The mopping robot needs the lower body of its removable water tank, holding 180 ml or more, with the level visible. Datum: robot centre, floor; y forward.

- Bay, open to the rear: front wall at y −70, side ledges at x ±98.6. The robot's outline has radius 150. Ahead of the bay the underside is at z 10.
- Lid: separate, joined watertight at z 26.5. At its rear edge a lip 41 mm wide hangs down 5 mm, for the fingers to pull on.
- Cloth: 4 mm thick, 176 mm wide, y −39 to −139. It hangs on three tapes, 60 × 20 × 2.5 mm, at (±45, −55) and (0, −119), and must be backed up to its front edge.
- Four check valves at (±20, −80) and (±60, −80): 6 mm umbrella below, 1.6 mm stem, made for a 1.2 mm wall.

Air at 2 kPa drives the water out. The user pulls the tank rearward by hand. The robot crosses 8 mm sills. 60,000 a year.

The level must show and the lid must be joined watertight, so the tank is moulded in clear ABS, open at the top, for a welded lid.

Walls and floor are 2 mm, with inside corners of 1 mm; but the front wall tapers from 2.3 mm at the floor to 1.9 mm at the rim, and the wall round the finger recess from 2.9 mm to 1.6 mm. The underside lies at z 5. The sides stay within 98 mm of the centre, and the rear follows the robot's outline. The inside widens from about 105 cm² at the floor to 122 cm² at the rim. Its mean of 119 cm² and 19.5 mm of depth, less the finger recess, the rear tape's pocket and the baffles, hold about 216 ml.

Ahead of the water, a 2 mm apron runs under the robot to back the cloth. Its front edge turns up at 30° to 8.5 mm, so an 8 mm sill meets a ramp.

The tapes lie in pockets 1.5 mm deep. At each valve the floor is thinned to 1.2 mm, with a stem hole and two 0.8 mm holes for the flow.

A recess 42 mm wide in the rear face takes the fingers, which hook behind the lid's lip. Two upright baffles slow the water when the robot turns.

The model, in FreeCAD:

```python
"""Tank."""

import math
import FreeCAD as App
import Part
from FreeCAD import Vector

BODY_R = 150
THIN = 2
DRAFT = 0.6
SHUT_OFF = 3.2  # the lean of window edges, where the halves of a mould shut on each other
THIN_R = THIN / 2
RIB_R = 0.7
RAMP = 30
BAY_Y = -70
TANK_X = 98
TANK_Z = 5
TANK_RIM = 26.5
TANK_FOOT_R = 140
TANK_WALL = 2
APRON_X, APRON_Y, APRON_LIP, CLOTH_T = 86, -40, 6, 4
GRIP_W = 42
GRIP_Y = -133
DRIPS, VALVE_D, VALVE_STEM, VALVE_SEAT = [(20, -80), (60, -80)], 6, 1.6, 1.2
TAPES, TAPE_SIZE, TAPE_T = [(45, -55), (-45, -55), (0, -119)], (60, 20), 2.5  # hook and loop side together
SIDES = {1: "right", -1: "left"}


def pairs(*places):
    """All places on the right, then their twins on the left."""
    return [(s * x, y) for s in SIDES for x, y in places]


def rect(x0, x1, y0, y1, z, r=0):
    if not r:
        return Part.makePolygon([Vector(x0, y0, z), Vector(x1, y0, z), Vector(x1, y1, z), Vector(x0, y1, z), Vector(x0, y0, z)])
    corners = [(x1 - r, y1 - r, 0), (x0 + r, y1 - r, 90), (x0 + r, y0 + r, 180), (x1 - r, y0 + r, 270)]
    arcs = [Part.makeCircle(r, Vector(x, y, z), Vector(0, 0, 1), a, a + 90) for x, y, a in corners]
    edges = []
    for arc, ahead in zip(arcs, arcs[1:] + arcs[:1]):
        edges += [arc, Part.makeLine(arc.Vertexes[-1].Point, ahead.Vertexes[0].Point)]
    return Part.Wire(edges)


def discs(d, z0, z1, places):
    return [Part.makeCylinder(d / 2, z1 - z0, Vector(x, y, z0)) for x, y in places]


def outline(points):
    """A closed outline."""
    return Part.makePolygon(points + points[:1])


def both_sides(shape):
    return [shape, shape.mirror(Vector(0, 0, 0), Vector(1, 0, 0))]


def level(shape, z):
    """The edges that lie flat at that height."""
    return [edge for edge in shape.Edges if abs(edge.CenterOfMass.z - z) < 0.001]


def rooted(prism, z, radius):
    """The prism with a fillet to the plane that it stands on."""
    size = 4 * BODY_R
    ground = Part.makeBox(size, size, 1, Vector(-size / 2, -size / 2, z - 1))
    body = ground.fuse(prism).removeSplitter()
    roots = [edge for edge in level(body, z) if edge.Length < size - 1]
    return body.makeFillet(radius, roots).cut(ground)


def draw(x0, x1, y0, y1, z0, z1, r=0, draft=0):
    """A block on a rectangle, from z0 to z1. It narrows toward z1 by the draft."""
    base = rect(x0, x1, y0, y1, z0, r)
    if not draft:
        return Part.Face(base).extrude(Vector(0, 0, z1 - z0))
    d = abs(z1 - z0) * math.tan(math.radians(draft))
    end = rect(x0 + d, x1 - d, y0 + d, y1 - d, z1, r - d if r else 0)
    return Part.makeLoft([base, end], True, True)


def rise(run):
    return run * math.tan(math.radians(RAMP))


def lean(height):
    return height * math.tan(math.radians(SHUT_OFF))


TANK_FRONT = BAY_Y - 0.5


def tank_body(inset=0):
    """Sides and back widen upward; the front leans back from the apron."""
    r, z = BODY_R - 0.4 - inset, TANK_Z + inset
    profile = [(0, z), (TANK_FOOT_R - 0.4 * inset, z), (r - 0.15, TANK_Z + 8 + 0.4 * inset), (r, TANK_RIM), (0, TANK_RIM)]
    body = Part.Face(outline([Vector(x, 0, h) for x, h in profile])).revolve(Vector(0, 0, 0), Vector(0, 0, 1), 360)
    body = body.common(draw(inset - TANK_X, TANK_X - inset, -BODY_R - 5, TANK_FRONT - inset if inset else 0, TANK_RIM, z, draft=DRAFT))
    if not inset:
        body = body.cut(draw(-BODY_R, BODY_R, TANK_FRONT - 0.1, BODY_R, TANK_RIM, z, draft=DRAFT))
    body = body.removeSplitter()
    if inset == TANK_WALL:
        body = body.makeFillet(THIN_R, [edge for edge in body.Edges if edge.CenterOfMass.z < TANK_RIM - 0.001])
    return body


def tank_facets():
    """What comes off the tank's two front corners, so that their edges lean."""
    x = TANK_X - 0.2 - lean(TANK_RIM - TANK_Z)
    shift = lean(TANK_RIM - TANK_Z) * math.hypot(17, 68) / 68
    sections = []
    for z, dx in ((TANK_Z, 0), (TANK_RIM, shift)):
        sections.append(outline([
            Vector(x + 2 + dx, TANK_FRONT - 8, z),
            Vector(BODY_R, TANK_FRONT - 8, z),
            Vector(BODY_R, TANK_FRONT + 60, z),
            Vector(x - 15 + dx, TANK_FRONT + 60, z),
        ]))
    return both_sides(Part.makeLoft(sections, True, True))


def grip_recess(z0, z1, grow=0, draft=0):
    return draw(-GRIP_W / 2 - grow, GRIP_W / 2 + grow, -BODY_R - 30, GRIP_Y + grow, z0, z1, 3 + grow, draft)


def tape_pockets(z0, z1, grow=0):
    w, h = TAPE_SIZE[0] / 2 + 0.3 + grow, TAPE_SIZE[1] / 2 + 0.3 + grow
    return [draw(x - w, x + w, y - h, y + h, z0, z1, grow) for x, y in TAPES]


def valve_holes(z0, z1, places):
    """A hole for each valve's stem, and two for the flow under its umbrella."""
    return discs(VALVE_STEM - 0.1, z0, z1, places) + discs(0.8, z0, z1, [(x + s * 2.2, y) for x, y in places for s in SIDES])


floor, tapes = TANK_Z + TANK_WALL, CLOTH_T + TAPE_T
bulkhead = rooted(grip_recess(floor, TANK_RIM, TANK_WALL - 0.2, DRAFT), floor, THIN_R)
bulkhead = bulkhead.common(tank_body(TANK_WALL / 2))

apron = [(APRON_X, TANK_FRONT - 1), (APRON_X, APRON_Y - 10), (APRON_X - 10, APRON_Y), (10 - APRON_X, APRON_Y), (-APRON_X, APRON_Y - 10), (-APRON_X, TANK_FRONT - 1)]
apron = Part.Face(outline([Vector(x, y, TANK_Z) for x, y in apron])).extrude(Vector(0, 0, TANK_WALL))
tank = tank_body().fuse(apron).removeSplitter()
tank = tank.makeFillet(THIN_R, [edge for edge in level(tank, floor) if abs(edge.CenterOfMass.x) < 1 and edge.CenterOfMass.y < TANK_FRONT + 1])

tip = TANK_Z + rise(APRON_LIP)  # the apron's edge is turned up for sills
lip = [(APRON_Y, TANK_Z), (APRON_Y + APRON_LIP, tip), (APRON_Y + APRON_LIP, tip + 0.8), (APRON_Y + APRON_LIP - 2.5, tip + 0.8), (APRON_Y - 0.5, floor)]
lip = Part.Face(outline([Vector(10 - APRON_X, y, z) for y, z in lip])).extrude(Vector(2 * (APRON_X - 10), 0, 0))
tank = tank.fuse(lip).removeSplitter()
tank = tank.cut([tank_body(TANK_WALL)] + tank_facets()).removeSplitter()

baffle = rooted(draw(29.2, 30.8, TANK_FRONT - 35, TANK_FRONT - 17, floor, TANK_RIM, draft=DRAFT), floor, RIB_R)
tank = tank.fuse(both_sides(baffle)).removeSplitter()  # baffles

# finger recess in the rear face
tank = tank.fuse(bulkhead).removeSplitter()
recess = grip_recess(TANK_RIM, floor, draft=SHUT_OFF)
recess = recess.makeFillet(THIN_R, level(recess, floor))
tank = tank.cut(recess)
opening = grip_recess(floor, TANK_Z, -1.4)
opening = opening.cut(Part.makeCylinder(TANK_FOOT_R + 1, TANK_WALL + 2, Vector(0, 0, TANK_Z - 1)))
tank = tank.cut(opening).removeSplitter()

# pockets for the tapes and the outlet valves
tank = tank.fuse(tape_pockets(floor, tapes + TANK_WALL, 1.5)).removeSplitter()
tank = tank.cut(tape_pockets(TANK_Z, tapes))
tank = tank.cut(discs(VALVE_D + 2, TANK_Z, floor - VALVE_SEAT, pairs(*DRIPS)))
tank = tank.cut(valve_holes(TANK_Z, floor, pairs(*DRIPS)))

result = tank.removeSplitter()
Part.show(result)
```
